Dry hood for the electrics of a pool robot, open below, for 3 m depth (29 kPa). Datum: motor axis x = y = 0, pool floor z 0, nose toward −y; mm.

- Lid: meets it at z 70.5 with a 2.5 cord seal.
- Motor: can 35.8 across, pilot 13 by 4.5, face at z 89, on a 1.5 plate with screws at x ±23; its own M3 screws at x ±12.5, heads 5.6 by 2.4 on top of the plate. Shaft 3.175, upward, through two seals 9.525 by 4; the impeller's lower clip starts at z 107.5.
- Circuit board: 66 by 88, centre y −71, top face z 83, four screws at x ±28, 39 fore and aft of its centre.
- Battery: 70 by 38 by 18.6, centre y 42; lies on the lid, under a 2 mm foam pad.
- Cover: four screws at x ±54, y −54 and 31, seat z 93.
- Charging contacts: M4 at x ±11, y −127, heads at z 104.3.
- Lamp window: 7 across at x 15, y −98.
- Switch lever: pivot y −113, z 99, stubs 3.6, swing 55°; a rubber friction pad 6 across and 3 high under its hub.
- Room in plan: x ±90, y −155 to 115.
- 30,000 a year.

Everything but the battery, which lies on the lid, hangs from the roof, so the hood can be fitted out upside down and closed last. PC-ABS, injection moulded, gives a tough, stable box for the seals.

The wall is 3.5 mm. Without any ribs, a strip across the 77 mm inside width would see 0.029 × 77² / 8 × 6 / 3.5² = 10.5 MPa at 3 m; the 4 mm deep ribs over the board about halve the sag there, but raise the peak stress. One rib with its 29.5 mm of roof carries 0.029 × 29.5 × 77² / 8 = 634 N·mm on a section modulus of 37 mm³ at the rib's lower edge, which gives 17 MPa. PC-ABS yields at about 50 MPa, so the roof holds. The flange has a groove 1.9 mm deep, which squeezes the cord by 24%, and 14 screw bosses outside the seal.

Apart from the contacts, no screw pierces the roof. The motor plate's bosses are blind, and pockets take the heads of the motor's own screws. Three small ribs centre the pilot under the seals' seat, and a snout above keeps sand off them.

Towers raise the contacts, each with a recess for an O-ring under the head. Ribs cradle the battery. Outside, a slotted cradle holds the lever's stubs and two gussets stop it at 55°.

The part in build123d (millimetres):

```python
"""Pod housing."""

import math
from build123d import *

DRAFT = 1
WALL = 3
SIDES = (1, -1)
PILOT_D, CLEAR_D, BOSS_D = 2.3, 3.3, 6.4
PLINTH_Z = 103.9
STUD_X, STUD_Y, TOWER_D = 11, -127, 9
LAMP_X, LAMP_Y, LAMP_D = 15, -98, 7
THROAT_ANGLES = (0, 120, 240)
IMPELLER_Z = 108
IMPELLER_HUB = (12, 10)
POD_HALF, POD_FRONT, POD_REAR, POD_R, POD_WALL = 42, -138, 72, 20, 3.5
POD_Z, POD_TOP, POD_NOSE_Z, POD_BROW_Y, POD_FLANGE, POD_FLANGE_T = 70.5, 94, 86, -116, 5, 4.2
POD_CEILING = POD_TOP - POD_WALL
GROOVE_W = 3.3
GROOVE_DEEP = 1.9
GROOVE_AT = 1
EAR_OUT, EAR_PITCH, END_EAR_X = 8, 42.5, 20
LID_SCREWS = [*[(s * (POD_HALF + EAR_OUT), POD_FRONT + POD_R + k * EAR_PITCH) for s in SIDES for k in range(5)],
              *[(s * END_EAR_X, y) for s in SIDES for y in (POD_FRONT - EAR_OUT, POD_REAR + EAR_OUT)]]
POD_MOUNTS, MOUNT_Z = [(s * 54, y) for s in SIDES for y in (-54, 31)], 93
ROOF_RIB_YS = (-82, -54, -23)
MOTOR_PILOT = (13, 4.5)
MOTOR_PITCH = 25
SHAFT_D = 3.175
SHAFT_CLIP = (4.5, 0.5)
SHAFT_CLIP_ZS = (IMPELLER_Z - SHAFT_CLIP[1], IMPELLER_Z + IMPELLER_HUB[1] + 0.25)
MOTOR_PLATE_T = 1.5
MOTOR_MOUNT_X = 23
MOTOR_Z = POD_CEILING - MOTOR_PLATE_T
SEAL_D, SEAL_H, SEALS, SEAL_Z, GLAND_DEEP = 9.525, 4, 2, MOTOR_Z + MOTOR_PILOT[1] + 1.2, 0.8  # 3/8 inch lip seals, with grease between them
STUD_TOP = 104.3
STUD_SEAT = 82.2
PACK_SIZE = (70, 38, 18.6)
PACK_Y = 42
BOARD_Y = -71
BOARD_Z = 83
BOARD_HOLES = [(s * 28, t * 39) for s in SIDES for t in SIDES]
SWITCH_Y, SWITCH_Z, SWITCH_W, SWITCH_L, SWITCH_T, SWITCH_HUB_R, SWITCH_STUB_D = -113, 99, 9.4, 17.3, 5.4, 3.6, 3.6
SWITCH_SLOT = [(5.1, SWITCH_Y - SWITCH_HUB_R), (5.1, SWITCH_Y + 3.5), (7.2, SWITCH_Y + 3.5), (7.2, SWITCH_Y + SWITCH_L + 4)]
MAGNET_SIZE = (6, 12, 4)
PAD_SIZE = (6, 3)
PAD_SUNK = 1
SWITCH_SWING = 55  # at ON its tip still stands above the robot's cover, for a fingertip to push back


def slope(angle):
    return math.tan(math.radians(angle))


def polar(r, angle):
    """A point at that angle from the second axis toward the first."""
    return r * math.sin(math.radians(angle)), r * math.cos(math.radians(angle))


def symmetric(half):
    """The whole outline from its right half, anticlockwise."""
    return [*half, *[(-p[0], *p[1:]) for p in reversed(half) if p[0]]]


def oblong(x0, x1, y0, y1, r=0):
    return [(x0, y0, r), (x1, y0, r), (x1, y1, r), (x0, y1, r)]


def outline(corners, grow=0, z=0):
    """A closed wire through corners (x, y, radius), moved outward by grow."""
    points = [Vector(c[0], c[1], z) for c in corners]
    hand = math.copysign(1, sum(a.X * b.Y - b.X * a.Y for a, b in zip(points, points[1:] + points[:1])))
    bends = []
    for k, corner in enumerate(corners):
        into, onward = (points[k] - points[k - 1]).normalized(), (points[(k + 1) % len(points)] - points[k]).normalized()
        out = Vector(into.Y + onward.Y, -into.X - onward.X) * (hand / (1 + into.dot(onward)))
        tip, turn = points[k] + out * grow, into.cross(onward).Z * hand
        if len(corner) < 3 or not corner[2]:
            bends.append([tip])
            continue
        r, half = max(corner[2] + math.copysign(1, turn) * grow, 0.2), math.acos(into.dot(onward)) / 2
        bends.append([tip - into * r * math.tan(half), tip + (onward - into).normalized() * r * (1 / math.cos(half) - 1), tip + onward * r * math.tan(half)])
    edges = []
    for bend, following in zip(bends, bends[1:] + bends[:1]):
        edges += [Edge.make_three_point_arc(*bend)] if len(bend) > 1 else []
        edges.append(Edge.make_line(bend[-1], following[0]))
    return Wire(edges)


def prism(*outlines):
    """A straight loft, whose flat sides are true planes."""
    sides = Solid.make_loft(outlines, ruled=True).faces()
    return Solid(Shell([Face(side.outer_wire()) if side.is_planar else side for side in sides])).fix()


def drafted(corners, root, tip, grow=0, draft=DRAFT, at=Plane.XY):
    """A prism that has the outline at height root and narrows toward tip."""
    return prism(at * outline(corners, grow, root), at * outline(corners, grow - abs(tip - root) * slope(draft), tip))


def peg(x, y, d, root, tip, draft=0.6, at=Plane.XY):
    """A round boss or hole, d across at root, that narrows toward tip."""
    axis = at * Plane((x, y, root), z_dir=(0, 0, tip - root)).location
    length = abs(tip - root)
    return Solid.make_cone(d / 2, d / 2 - length * slope(draft), length, Plane(axis)) if draft else Solid.make_cylinder(d / 2, length, Plane(axis))


def both_sides(*shapes):
    return [*shapes, *[s.mirror(Plane.YZ) for s in shapes]]


POD = oblong(-POD_HALF, POD_HALF, POD_FRONT, POD_REAR, POD_R)
BOARD_SCREWS = [(x, BOARD_Y + y) for x, y in BOARD_HOLES]
MOTOR_SCREWS = [(s * MOTOR_PITCH / 2, 0) for s in SIDES]
MOTOR_MOUNTS = [(s * MOTOR_MOUNT_X, 0) for s in SIDES]
STUDS = [(s * STUD_X, STUD_Y) for s in SIDES]


def pod_body(wall=0):
    """The pod's hood as one solid, or with wall the room inside it."""
    side = [(POD_FRONT - 11, POD_Z - 5), (POD_REAR + 5, POD_Z - 5), (POD_REAR + 5, POD_TOP), (POD_BROW_Y, POD_TOP, 5), (POD_FRONT - 11, 1.5 * POD_NOSE_Z - 0.5 * POD_TOP)]
    with BuildPart() as pod:
        add(drafted(POD, POD_Z - bool(wall), POD_TOP + 1, -wall, 1.5))
        extrude(Face(Plane.YZ * outline(side, -wall)), 60, both=True, mode=Mode.INTERSECT)
        fillet([e for e in pod.edges() if e.bounding_box().min.Z > POD_Z + 3], 4 - wall)
    return pod.part


def inward(x, y):
    """A place beside the pod, with its y axis pointing at the pod's wall."""
    return Location((x, y, 0), (0, 0, math.copysign(90, x) if abs(x) > POD_HALF else 180 * (y > 0)))


def pod_flange(root, tip):
    """The flange of hood and lid, with an ear at each screw."""
    return [drafted(POD, root, tip, POD_FLANGE), *[inward(*at) * drafted(oblong(-4, 4, -4, 7, 1.5), root, tip) for at in LID_SCREWS]]


def switch_stop():
    """A gusset that the rim of the switch's blade lands on."""
    foot, tip = [Vector(SWITCH_Y, SWITCH_Z) + Vector(*polar(along, SWITCH_SWING)) + Vector(*polar(SWITCH_T - SWITCH_HUB_R, SWITCH_SWING + 90)) for along in (4.5, 11)]
    side = [(foot.X - 0.2, POD_TOP - 1), (tip.X + 2.5, POD_TOP - 1), (tip.X + 1.2, tip.Y), (tip.X, tip.Y), (foot.X, foot.Y)]
    return extrude(Face(Plane.YZ * outline(side)), 10, both=True, mode=Mode.PRIVATE) & drafted(oblong(MAGNET_SIZE[0] / 2, SWITCH_W / 2 + 0.3, -140, -80), POD_TOP - 1, tip.Y + 1, draft=0.6)


pilot_d, pilot_h = MOTOR_PILOT
pilot_top, seal_top, mid = MOTOR_Z + pilot_h + 0.7, SEAL_Z + SEALS * SEAL_H, POD_TOP - 1
with BuildPart() as pod:
    add(pod_body())
    add(pod_flange(POD_Z, POD_Z + POD_FLANGE_T))
    add(pod_body(POD_WALL), mode=Mode.SUBTRACT)
    add(drafted(POD, POD_Z, POD_Z + GROOVE_DEEP, GROOVE_AT + GROOVE_W / 2) - drafted(POD, POD_Z + GROOVE_DEEP, POD_Z, GROOVE_AT - GROOVE_W / 2), mode=Mode.SUBTRACT)
    # bosses of the lid, and the sleeves that hang the pod under the cover
    for x, y in LID_SCREWS + POD_MOUNTS:
        add(inward(x, y) * drafted(oblong(-0.9, 0.9, 0, max(abs(x) - POD_HALF, EAR_OUT) + 1.5), POD_Z + 3, POD_Z + 11))
    add([peg(*at, BOSS_D + 0.2, POD_Z + 3, POD_Z + 13) for at in LID_SCREWS])
    add([peg(*at, PILOT_D, POD_Z, POD_Z + 11) for at in LID_SCREWS], mode=Mode.SUBTRACT)
    for x, y in POD_MOUNTS:
        add([peg(x, y, 11.4, POD_Z, MOUNT_Z), drafted(oblong(*sorted((x, math.copysign(POD_HALF + 3.5, x))), y - 4.5, y + 4.5), POD_Z, POD_Z + POD_FLANGE_T - 1)])
        add([peg(x, y, 7.2, POD_Z, MOUNT_Z - WALL), peg(x, y, CLEAR_D, POD_Z, MOUNT_Z, 0)], mode=Mode.SUBTRACT)
    # the seat of the seals with its lead-in, a snout that keeps sand off them, and three ribs that centre the motor
    add([peg(0, 0, pilot_d + 5.2, mid, pilot_top + 2.2), peg(0, 0, SEAL_D + 4.6, mid, seal_top + 2), peg(0, 0, SHAFT_D + 4, seal_top + 1, SHAFT_CLIP_ZS[0] - 1.2, 10)])
    add([peg(0, 0, pilot_d + 0.6, POD_CEILING, pilot_top), peg(0, 0, SEAL_D + 1, pilot_top, pilot_top + 1.3, 25), peg(0, 0, SEAL_D, POD_CEILING, seal_top, 0),
         peg(0, 0, SHAFT_D + 0.6, POD_CEILING, 110, 0)], mode=Mode.SUBTRACT)
    add([peg(*polar(pilot_d / 2 + 0.8, angle), 1.58, pilot_top, POD_CEILING + 0.5, 0) for angle in THROAT_ANGLES])
    # blind bosses of the motor plate, and pockets for the heads of the motor's screws
    for places, outside, bore, depth in ((MOTOR_MOUNTS, BOSS_D + 0.4, PILOT_D, 8.7), (MOTOR_SCREWS, 10.6, 6.4, 2.8)):
        add([peg(*at, outside, mid, POD_CEILING + depth + 2.4) for at in places])
        add([peg(*at, bore, POD_CEILING, POD_CEILING + depth) for at in places], mode=Mode.SUBTRACT)
    # stud towers
    for x, y in STUDS:
        add([peg(x, y, TOWER_D + 0.3, 88, STUD_TOP), peg(x, y, TOWER_D + 0.3, 88, STUD_SEAT)])
        add([peg(x, y, 4.6, STUD_SEAT, STUD_TOP), peg(x, y, 6.5, STUD_TOP, STUD_TOP - GLAND_DEEP)], mode=Mode.SUBTRACT)
    # the switch's cradle and stop, and the lamp's hole
    with BuildPart(mode=Mode.ADD):
        add(drafted(oblong(-9.3, 9.3, SWITCH_SLOT[0][1] - 2.4, SWITCH_SLOT[-1][1] + 2.2, 1.5), mid - 0.5, PLINTH_Z - WALL - 0.2))
        add(drafted(symmetric(SWITCH_SLOT), PLINTH_Z, POD_TOP - 2, 0.35), mode=Mode.SUBTRACT)
        add(drafted(oblong(-7.7, 7.7, SWITCH_Y - SWITCH_STUB_D / 2, SWITCH_Y + SWITCH_STUB_D / 2), PLINTH_Z, SWITCH_Z - SWITCH_STUB_D / 2 - 0.1, 0.2), mode=Mode.SUBTRACT)
    add(both_sides(switch_stop()))
    add(peg(0, SWITCH_Y, PAD_SIZE[0] + 0.3, POD_TOP + 1, POD_TOP - PAD_SUNK, 0), mode=Mode.SUBTRACT)
    with Locations((LAMP_X, LAMP_Y, POD_TOP)):
        Hole(LAMP_D / 2 + 0.05, POD_WALL)
    # board bosses, ribs under the roof, and the battery's cradle
    add([peg(*at, BOSS_D, POD_CEILING + 1, BOARD_Z) for at in BOARD_SCREWS])
    add([peg(*at, PILOT_D, BOARD_Z, BOARD_Z + 8.6) for at in BOARD_SCREWS], mode=Mode.SUBTRACT)
    reach = POD_HALF - POD_WALL + 0.5
    add([drafted(oblong(-reach, reach, y - 0.9, y + 0.9), POD_CEILING + 1, POD_CEILING - 4) for y in ROOF_RIB_YS])
    for side in SIDES:
        y = PACK_Y + side * (PACK_SIZE[1] / 2 + 1.1)
        add([drafted(oblong(x - 6, x + 6, y - 0.9, y + 0.9), POD_CEILING + 1, POD_Z + 7) for x in (-20, 20)])
        x = side * (PACK_SIZE[0] / 2 + 0.2)
        add([drafted(oblong(*sorted((x, side * (reach + 0.5))), y - 0.9, y + 0.9), POD_CEILING, POD_Z + 6) for y in (PACK_Y - 8, PACK_Y + 8)])

result = pod.part
```
